In a pressure regulator a screw turns in place and drives a nut down onto the main spring. Design the screw. Zero is the underside of the bonnet's roof.

The roof is 3 mm thick with a 10.2 mm hole; a washer 16 x 10 x 1 mm lies under it and takes the thrust. Above, the knob has a square socket, 7.2 to 7.4 mm wide, from 3.3 to 11 mm. It lifts 3 mm and must still turn the screw.

The nut is 9 mm long, has an M6x1 left-hand thread and can't rotate. Its top must travel from 3 to 15 mm below zero and stop at both ends. A washer 9 x 4.3 x 0.8 mm is available as the lower stop. The spring, 11.9 mm inside, pushes up with as much as 424 N.

Hand torque must stay below 1 Nm at friction of 0.15, and the setting must not creep back. 100,000 a year.

At 100,000 a year I head this screw from cold-heading steel C10C, roll its thread and zinc-plate it. Turning it from 16 mm bar would cut away more than three quarters of the steel.

A collar of 15.5 x 2 mm bears on the thrust washer. Above it a 9.9 mm journal runs in the roof's hole, and the 7 mm square has corners of the same 9.9 mm, so it passes through that hole. The square ends 10.5 mm above the roof's underside, which keeps it in the knob when that is lifted.

The torque is 424 N × (0.6 + 1.0) mm = 0.68 Nm, thread and collar together. The thread climbs only 3.4°, less than the friction angle of 8.5°, so the spring can't turn it back. The core carries 424 N / 17.9 mm² = 24 MPa.

The collar is the upper stop. The lower washer is riveted on a 4.2 mm tip, 21 mm below the collar; less the nut's 9 mm, that gives 12 mm of travel.

CAD program (build123d, mm):

```python
"""Adjusting screw. Zero is the collar's underside, 3 mm below the underside of the bonnet's roof; z points up to the knob.
Drawn with its tip riveted over the lower washer; a number for tail draws the tip plain, that far beyond the washer, as it is before the nut and washer go on."""

from build123d import *

SQUARE = 7
NUT_L = 9
NUT_TRAVEL = 11
BACK_OFF = 1
SCREW_D = 6
SCREW_COLLAR = 15.5
JOURNAL_D = 9.9
SQUARE_Z = 6.2
SCREW_TOP = 13.5
TIP_D = 4.2
WASHER_T = 0.8
SCREW_END = -BACK_OFF - NUT_L - NUT_TRAVEL


def spin(*points, on=Plane.XY, mode=Mode.ADD):
    """Revolves an outline of (radius, height) or (radius, height, corner radius) about the plane's normal."""
    with BuildSketch(Plane.XZ) as outline:
        Polygon(*[p[:2] for p in points], align=None)
        for r, z, corner in (p for p in points if len(p) == 3):
            fillet(outline.vertices().sort_by_distance((r, z, 0))[0], corner)
    add(on.location * Solid.revolve(outline.sketch.face(), 360, Axis.Z), mode=mode)


tail = None

under = SCREW_END - WASHER_T
tip = [(0, under - tail), (TIP_D / 2, under - tail)] if tail else [(0, under - 1.2), (3.2, under - 1.2, 0.6), (3.2, under), (TIP_D / 2, under)]
with BuildPart() as screw:
    spin(*tip, (TIP_D / 2, SCREW_END), (SCREW_D / 2, SCREW_END), (SCREW_D / 2, -1), (2.65, -1), (2.65, 0), (SCREW_COLLAR / 2, 0, 0.3), (SCREW_COLLAR / 2, 2, 0.3), (JOURNAL_D / 2, 2), (JOURNAL_D / 2, SQUARE_Z), (0, SQUARE_Z))
    with BuildSketch(Plane.XY.offset(SQUARE_Z)):
        Rectangle(SQUARE, SQUARE)
    extrude(amount=SCREW_TOP - SQUARE_Z)

result = screw.part
```
